- Houses the shaft seals where a tilting motor pod enters a model submarine's hull. Two a year.
- Datum: floor of a 15 mm hole in the hull's PVC ring. The hole is 2.8 mm deep at two sides and 2.2 mm at the others, because the ring is round. The boss will be glued in.
- A 6 mm shaft passes through on the hole's axis. It runs in the ring, not in the boss.
- Two lip seals, 6 by 10 by 2.5 mm, with a 0.6 mm washer between them. They go in from outside after gluing and must be renewable.
- A gland closes the seals at 6.4 mm above datum. It screws over the boss, M12.5 × 0.5, threaded from 2.9 to 5.6 mm.
- Glue must not reach shaft or seals.
- Up to 0.3 bar of air inside, pool water outside.

The seals need one true pocket, so seat, thread and pocket are turned from brass bar in a single chucking. The pocket is 10 mm across and 5.8 mm deep. Seals and washer take 5.6 mm, which leaves 0.2 mm so that the gland doesn't crush them. A floor 0.6 mm thick carries the inner seal, and its 6.4 mm bore keeps clear of the shaft.

The root is 14.9 mm across, for 0.05 mm of glue all round. A step of 0.8 mm at its inner edge collects what the boss pushes ahead of it, before it reaches the bore. Air at 0.3 bar pushes outward with only 0.03 × 177 = 5 N.

The root ends at 2.4 mm, below the gland's foot, so the gland seats on the boss's end and not on its shoulder. An undercut to 11.8 mm lets the thread run out. It leaves a wall of 0.9 mm round the pocket.

CAD program (CadQuery, mm):

```python
"""Pod boss."""

import cadquery as cq

BOSS_ROOT_D = 14.9
BOSS_Y = (42.2, 48.6)
SEAL_D = 10
BOSS_FLOOR = 0.6
BOSS_SEAT_L, BOSS_TRAP, BOSS_UNDERCUT, BOSS_PILOT_D = 2.4, 0.8, 0.9, 11.8  # a rebate under the boss traps the glue
GLAND_M = 12.5
JOURNAL = 6


def groove(root, z, width):
    """What a grooving tool takes off a turned piece, from z up."""
    return cq.Workplane("XY", origin=(0, 0, z)).circle(root).circle(root / 2).extrude(width)


BOSS_LENGTH = BOSS_Y[1] - BOSS_Y[0]
BOSS_BORE = JOURNAL + 0.4
SEAL_CHAMFER = 0.3

root, end = BOSS_ROOT_D / 2, BOSS_LENGTH - BOSS_UNDERCUT

boss = (
    cq.Workplane("XZ")
    .polyline([
        (BOSS_BORE / 2, 0),
        (root - BOSS_TRAP, 0),
        (root - BOSS_TRAP, BOSS_TRAP),
        (root, BOSS_TRAP),
        (root, BOSS_SEAT_L),
        (GLAND_M / 2, BOSS_SEAT_L),
        (GLAND_M / 2, end - 0.35),
        (BOSS_PILOT_D / 2, end),
        (BOSS_PILOT_D / 2, BOSS_LENGTH),
        (SEAL_D / 2 + SEAL_CHAMFER, BOSS_LENGTH),
        (SEAL_D / 2, BOSS_LENGTH - SEAL_CHAMFER),
        (SEAL_D / 2, BOSS_FLOOR),
        (BOSS_BORE / 2, BOSS_FLOOR),
    ])
    .close()
    .revolve(360, (0, 0, 0), (0, 1, 0))
    .cut(groove(BOSS_PILOT_D, BOSS_SEAT_L, BOSS_UNDERCUT))
)

result = boss
```
